- Closes the rear of a robot joint's motor, carries the shaft's rear bearing and separates the windings from the driver board.
- Datum: the joint with the motor case; plus is toward the motor.
- Case: 76 mm outside, 62 mm bore. Three M3 tie screws on 68.5 mm, at 90°, 210° and 330°, run through the whole stack.
- Bearing 24 mm outside, 5 mm wide, from −0.9 to 4.1 mm. It must be free to shift lengthwise as the shaft warms.
- Windings end at 2.8 mm; the rotor is 48 mm across.
- The board lies against this piece at −5 mm, with components up to 3 mm high facing it. A 29 mm encoder disc turns among them, from −3.7 to −2.7 mm, on a 17 mm hub that reaches the bearing.
- Three motor leads, up to 4 mm thick, pass straight back at a radius of 27.5 mm, at 26°, 90° and 154°. The thermistor's lead goes along with one of them.
- 650 a year.

Nearly everything here is round and must share the case's axis, so the piece is turned from 6061, drilled, then anodised.

A 61.97 mm spigot, 1.5 mm high, centres it in the case. The rim is 5 mm thick, which sets the board's distance. Inside the rim a pocket 3.2 mm deep makes room for components and disc, and leaves a 3.3 mm web that stops 1.3 mm short of the windings.

That web is thinner than the bearing, so a 29 mm boss rises from it on the motor side. The seat is bored 24.02 mm and left without adhesive: the bearing slides when the shaft grows. A 0.8 mm lip behind it, open to 21.2 mm, lets the disc's hub through.

The leads get 5 mm holes. Their inner edge lies at a 25 mm radius, 1 mm outside the rotor, so a lead can hang straight without rubbing. Beside a 4 mm lead 1 mm stays free, which takes the thermistor's two wires if each is no thicker than 0.9 mm.

CAD program (build123d, mm):

```python
"""Medium end shield.

z = 0 is the drive's output face: the joint with the motor case lies at z = -49.5, and +z points toward the motor.
"""

import math
from collections import namedtuple
from build123d import *

Module = namedtuple("Module", "name d length neck shoulder mount_circle mount_screw out out_circle out_screw pilot race gears stator rotor hub stack tie_circle tie flange annulus")
MEDIUM = Module("Medium", 76, 60, 56, 8, 67, 4, 47, 35, 5, 22, 16, 26, 62, 48, 36, 13, 68.5, 40, 76, 54)
FIT = 0.03
SEAT = 24
SEAT_WIDTH = 5
SEAT_PLAY = 0.02
SEAT_RADIUS = (SEAT + SEAT_PLAY) / 2
CAP = 3.9
BOARD = 1.6
BOARD_ROOM = 3.2
SHIELD = 5
LEAD_HOLE = 5
BRIDGES = {"Small": (15, 68), "Medium": (18.5, 64), "Large": (28, 50)}       # radius of a driver's three half bridges and the angle between them
CLEAR = {2: 2.4, 2.5: 2.9, 3: 3.4, 4: 4.5, 5: 5.5, 6: 6.6}
ADD = Mode.ADD
CUT = Mode.SUBTRACT


def sin(degrees):
    return math.sin(math.radians(degrees))


def cos(degrees):
    return math.cos(math.radians(degrees))


def polar(radius, angle, centre=(0, 0)):
    return centre[0] + radius * cos(angle), centre[1] + radius * sin(angle)


def pattern(diameter, count=6, first=0):
    return [polar(diameter / 2, first + k * 360 / count) for k in range(count)]


def outline(points):
    """A sketch from corners (u, v) or (u, v, radius)."""
    path = []
    for k, p in enumerate(points):
        here, radius = Vector(*p[:2]), p[2] if len(p) > 2 else 0
        back, on = ((Vector(*points[j % len(points)][:2]) - here).normalized() for j in (k - 1, k + 1))
        half = back.get_angle(on) / 2
        reach = radius * cos(half) / sin(half)
        path.append((here + back * reach, here + (back + on).normalized() * (radius / sin(half) - radius), here + on * reach) if radius else (here,))
    return sketch_along(path)


def sketch_along(path):
    edges = []
    for k, part in enumerate(path):
        if len(part) == 3:
            edges.append(Edge.make_three_point_arc(*part))
        if (part[-1] - (following := path[(k + 1) % len(path)][0])).length > 1e-6:
            edges.append(Edge.make_line(part[-1], following))
    return Face(Wire(edges))


def laid_on(axis, level):
    """The sketch plane square to an axis: (u, v) is (y, z) on X, (x, z) on Y and (x, y) on Z."""
    return {"X": Plane.YZ.offset(level), "Y": Plane.XZ.offset(-level), "Z": Plane.XY.offset(level)}[axis]


def holes(axis, start, end, diameter, spots=((0, 0),), at=Location(), mode=CUT):
    """Round holes along an axis; with mode=ADD, bosses."""
    plane = laid_on(axis, max(start, end) if axis == "Y" else min(start, end))
    with Locations(*(at * plane.location * Pos(*spot) for spot in spots)):
        Cylinder(diameter / 2, abs(end - start), align=(Align.CENTER, Align.CENTER, Align.MIN), mode=mode)


def turned(profile, mode=ADD, at=Location()):
    """Revolves corners (radius, z) about Z."""
    revolve(at * (Plane.XZ * outline(profile)), Axis(at.position, Plane(at).z_dir), mode=mode)


def ties(m):
    return pattern(m.tie_circle, 3, 90)


def lead_spots(m):
    """The motor's three leads go straight back from the end turns, outside the rotor, each to its half bridge; the thermistor's goes along with one of them."""
    return [polar((m.stator + m.rotor) / 4, 90 + k * BRIDGES[m.name][1]) for k in (1, 0, -1)]


m = MEDIUM

rear = CAP + BOARD - m.length
face, floor, pilot, room = rear + SHIELD, rear + BOARD_ROOM, m.stator / 2 - FIT / 2, m.tie_circle / 2 - 2.8
top = floor + 0.9 + SEAT_WIDTH
with BuildPart() as shield:
    turned([(SEAT_RADIUS + 0.4, top), (14.5, top), (14.5, face + 1.5), (pilot - 0.4, face + 1.5), (pilot, face + 1.1), (pilot, face), (m.d / 2, face), (m.d / 2, rear),
            (room, rear), (room, floor), (10.6, floor), (10.6, floor + 0.8), (SEAT_RADIUS, floor + 0.8), (SEAT_RADIUS, top - 0.4)])
    holes("Z", rear, face, CLEAR[3], ties(m))
    holes("Z", floor, top, LEAD_HOLE, lead_spots(m))

result = shield.part
```
